- Supports the far end of a long feed screw and closes the hole through which the screw is fitted. It sits on the end wall of a machine bed.
- Bed: a 100 mm bore through a 40 mm wall, with four M12 threads on a 160 mm circle.
- Screw: a plain 50 mm journal that ends 10 mm outside the wall's face. The screw is held lengthwise at its other end, 1.9 m away, and must be free to grow here.
- Load: 45% of the screw's 50 kg, about 220 N. Speed: 960/30 = 32 rpm at most.
- Coolant runs through the trough inside the wall and mustn't come out here. People walk past the outside.
- A saddle passes over the cover, 145 mm above the screw's axis.
- 20 a year.

The load is so small that the cover can be the bearing itself. The journal runs in a 50.06 mm bore over 45 mm of length: 220/(50 × 45) = 0.1 MPa, at 0.08 m/s. Grey iron stands that without a bush.

- **Spigot:** 100 mm across and 35 mm long. It centres the bearing on the screw's axis and stays within the 40 mm wall.
- **Blind bore:** it goes 15 mm past the joint, so the screw has 5 mm to grow into. The 25 mm of iron beyond keeps coolant in and hands off the turning end.
- **Flange:** 230 mm across and 40 mm thick, with an 18 mm rounded edge. Its 115 mm radius passes 30 mm under the saddle. The four screw heads are sunk 4 mm below the face.

It is sand-cast, then turned and drilled.

The model, in OpenSCAD:

```openscad
// Screw end cover.

$fn = 180;
eps = 0.01;

CLEARANCE = 13.5;    // M12 screws
COUNTERBORE = 20;
PLAY = 0.06;         // of running fits
END_COVER_SEAT = 100;

// End cover bolts: M12x45, their heads bear grip above the joint face
bolt_circle = 160;
bolt_count = 4;
bolt_start = 45;
grip = 24;
sink = 20;

cover_d = 230;
cover_top = 40;
edge_radius = 18;
seat_bottom = -35;
bore_d = 50;
bore_top = 15;


// A cylinder over span along the z axis.
module bore(d, span) {
    translate([0, 0, span[0]])
        cylinder(d = d, h = span[1] - span[0]);
}

// The clearance holes of the screws, counterbored by sink above the heads' seats.
module drill() {
    for (k = [0 : bolt_count - 1])
        rotate([0, 0, bolt_start + 360 * k / bolt_count])
            translate([bolt_circle / 2, 0, 0]) {
                bore(CLEARANCE, [-eps, grip + eps]);
                bore(COUNTERBORE, [grip, grip + sink]);
            }
}

// The outline in (radius, z), revolved about the z axis.
module body() {
    rotate_extrude()
        polygon(concat(
            [
                [0, seat_bottom],
                [END_COVER_SEAT / 2, seat_bottom],
                [END_COVER_SEAT / 2, 0],
                [cover_d / 2, 0]
            ],
            [for (a = [0 : 5 : 90]) [
                cover_d / 2 - edge_radius + edge_radius * cos(a),
                cover_top - edge_radius + edge_radius * sin(a)
            ]],
            [[0, cover_top]]
        ));
}

difference() {
    body();
    bore(bore_d + PLAY, [seat_bottom - eps, bore_top]);
    drill();
}
```
